- A strip across the top of the upright sheet that holds a small shooter motor. It stiffens that sheet and covers the motor's end.
- Datum: x from the wall's inner face, positive out over the wall; v down the wall's slope.
- The upright sheet is 5 thick, at v 2 to 7. Its tenon reaches from x −32 to −20 and stands 4.5 high.
- The motor's axis is at x −32, v −5.5; its can is 20 across, 15 over its flats, and ends 8 below the strip. One flat lies against the upright sheet.
- The wall is 20 thick, with its top 6 below the strip. Nothing supports the strip there.
- Balls 23 across pass through a notch in the wall just ahead of the strip, on the low-v side. At the wall's inner face the notch is 27 wide and reaches about 2 under the strip's front edge.
- Hands reach past it to free jammed balls.
- No load beyond handling. One needed.

Glued across the upright sheet's top edge, the strip works as a flange, so it must be wide over the motor and may be slim elsewhere. I rout it from 5 mm plywood with a slot right through, in which the 4.5 mm tenon ends just below the top.

It is 72 mm long. Near the motor it is widest and covers about half of the can's end. Its front edge then runs from v −7.5 back to v 6, away from the passing balls, and the strip narrows to a 5.5 mm tip. At the wall's inner face it still overhangs the notch by about 2 mm, which leaves 27 − 2 = 25 mm for a 23 mm ball. The tip ends 8 mm beyond the wall and stays free, 6 mm over it.

Hands come close, so the tip's corners are rounded by 2.5 mm, the rear corner and the inside corner near the motor by 5 mm, and the whole top edge by 2 mm. The two outermost corners, at x −44, are rounded by 2.5 mm too: sharp, they would be points of 79 and 106 degrees, and hands could catch on them. The mortise has 0.2 mm of play and cutter reliefs at its corners.

CAD program (FreeCAD, mm):

```python
"""Shooter plate. A strip that tapers to a round tip; its top edge is rounded over."""

import FreeCAD as App
import Part
from FreeCAD import Vector

PLY = 5  # as the sheet measures: the mortises follow it
TENON_PLAY = 0.2
RELIEF_R = 1.6
PLATE_OUTLINE = [(28, 6), (28, 11.5), (-37, 18), (-37, 2), (-44, 0), (-44, -8)]
PLATE_CORNER, PLATE_TIP, PLATE_EDGE = 5, 2.5, 2
TAB_AT = 2
TAB_TENON = (-32, -20)  # it goes into a mortise in the plate


def mortise(xs, ys):
    """The middle and the size of the mortise for a tenon between those limits."""
    return (sum(xs) / 2, sum(ys) / 2), (xs[1] - xs[0] + TENON_PLAY, ys[1] - ys[0] + TENON_PLAY)


def mortise_outline(at, size):
    """The cutter runs out of the long sides, so that the corners are free."""
    x0, x1 = at[0] - size[0] / 2, at[0] + size[0] / 2
    y0, y1 = at[1] - size[1] / 2, at[1] + size[1] / 2
    r = RELIEF_R
    reliefs = [
        (Vector(x1, y1, 0), Vector(x1 - r, y1 + r, 0), Vector(x1 - 2 * r, y1, 0)),
        (Vector(x0 + 2 * r, y1, 0), Vector(x0 + r, y1 + r, 0), Vector(x0, y1, 0)),
        (Vector(x0, y0, 0), Vector(x0 + r, y0 - r, 0), Vector(x0 + 2 * r, y0, 0)),
        (Vector(x1 - 2 * r, y0, 0), Vector(x1 - r, y0 - r, 0), Vector(x1, y0, 0)),
    ]
    edges = []
    for i, (start, middle, end) in enumerate(reliefs):
        edges.append(Part.Arc(start, middle, end).toShape())
        edges.append(Part.LineSegment(end, reliefs[(i + 1) % 4][0]).toShape())
    return Part.Face(Part.Wire(edges))


def upright_edges(shape, x):
    """The upright edges of the plate at that x."""
    return [e for e in shape.Edges
            if abs(e.CenterOfMass.x - x) < 1e-4 and abs(e.CenterOfMass.z - PLY / 2) < 1e-4]


PLATE_MORTISES = [mortise(TAB_TENON, (TAB_AT, TAB_AT + PLY))]

points = [Vector(x, y, 0) for x, y in PLATE_OUTLINE]
plate = Part.Face(Part.makePolygon(points + points[:1])).extrude(Vector(0, 0, PLY))
plate = plate.makeFillet(PLATE_CORNER, upright_edges(plate, PLATE_OUTLINE[2][0]))
plate = plate.makeFillet(PLATE_TIP, upright_edges(plate, PLATE_OUTLINE[0][0]))
plate = plate.makeFillet(PLATE_TIP, upright_edges(plate, PLATE_OUTLINE[-1][0]))  # the outermost corners, by the motor, as round as the tip's
plate = plate.makeFillet(PLATE_EDGE, [e for e in plate.Edges if e.CenterOfMass.z > PLY - 1e-4])
plate = plate.cut(mortise_outline(*PLATE_MORTISES[0]).extrude(Vector(0, 0, PLY)))

result = plate
Part.show(result)
```
